- Job: keep a gear pinion from wandering along its shaft toward the outer bearing.
- Shaft: 40 mm, turning slowly. The pinion's other side rests on a shoulder.
- Measured along the shaft from the middle of the pinion's teeth: the pinion's hub ends at 44 mm, with a face 72 mm across; the bearing's inner ring starts at 199.4 mm and is 51.8 mm outside. The part turns with both.
- Between them the shaft passes a 60 mm hole in a fixed plate. The bearing is bolted to this plate, which is part of a welded frame, so the bearing can sit 1 or 2 mm off its place.
- Thrust: straight teeth give none of their own, but 15 kN of tooth force with friction of 0.15 can drag the pinion sideways with 2.3 kN.
- Damp, behind a cover. 30 a year.

The gap to fill is 199.4 − 44 = 155.4 mm, and only end thrust has to pass. A plain sleeve round the shaft does this without weakening the shaft with a groove.

Steel tube of 48.3 × 4 mm fits almost by itself. Its bore is nominally 40.3 mm, but a tube 0.5 mm under size outside and 10% over in the wall has only 39 mm, so I bore it out to 40.3 mm where it's tighter. Then it slips over the 40 mm shaft, and its outside stays within the bearing's 51.8 mm inner ring, so it can't rub on the seal or outer ring. In the plate's 60 mm hole it has 5.8 mm of room all round.

The end area is 557 mm², so 2.3 kN gives 4 MPa. What counts is the length. The 155.4 mm drawn leaves no play, and in a frame 1 mm too narrow the sleeve would push hard on the bearing as that is bolted down. So I cut the tube to 160 mm, measure the gap on each machine and face both ends square on the lathe, to 0.2 mm less than the gap. The S355 sleeve is zinc-plated against damp.

CAD program (build123d, mm):

```python
"""Lift spacer."""

import math
from build123d import *

def span(x0, x1, y0, y1, r=0):
    return [(x0, y0, r), (x1, y0, r), (x1, y1, r), (x0, y1, r)]


BAR_OUT = 170
LIFT_RACK = 40
PAD_T = 10
PAD_SHIM = 2
PLAY = 0.4
CHEEK_IN, CHEEK_T = BAR_OUT + PLAY + PAD_T + PAD_SHIM, 15
CHEEK_OUT = CHEEK_IN + CHEEK_T
LIFT_HUB = (72, 24)
LIFT_SPACER = (48.3, 4)
UCF_I = 21  # height of the bearing's middle
UCF_SHORT = 19  # inner ring from the middle to its short end


class Outline(BaseSketchObject):
    """A closed outline through corners (x, y); a third number rounds the corner, or chamfers it if negative."""

    def __init__(self, *corners, mode=Mode.ADD):
        spots, edges, ends = [Vector(*c[:2]) for c in corners], [], []
        for k, (spot, corner) in enumerate(zip(spots, corners)):
            size = corner[2] if len(corner) > 2 else 0
            back, on = ((spots[n] - spot).normalized() for n in (k - 1, (k + 1) % len(spots)))
            cut = size / math.tan(math.radians(back.get_angle(on)) / 2) if size > 0 else -size
            a, b = spot + back * cut, spot + on * cut
            ends.append((a, b))
            if size:
                edges.append(Edge.make_tangent_arc(a, -back, b) if size > 0 else Edge.make_line(a, b))
        edges += [Edge.make_line(p[1], q[0]) for p, q in zip(ends, ends[1:] + ends[:1]) if (p[1] - q[0]).length > 1e-6]
        face = Face(Wire(edges))
        super().__init__(face if face.normal_at().Z > 0 else -face, mode=mode)


def turned(*profile, mode=Mode.ADD):
    """A profile (r, z) revolved about z."""
    with BuildSketch(Plane.XZ) as half:
        Outline(*profile)
    revolve(half.sketch, Axis.Z, mode=mode)


d, wall = LIFT_SPACER
with BuildPart() as p:
    turned(*span(d / 2 - wall, d / 2, LIFT_RACK / 2 + LIFT_HUB[1], CHEEK_OUT + UCF_I - UCF_SHORT))

result = p.part
```
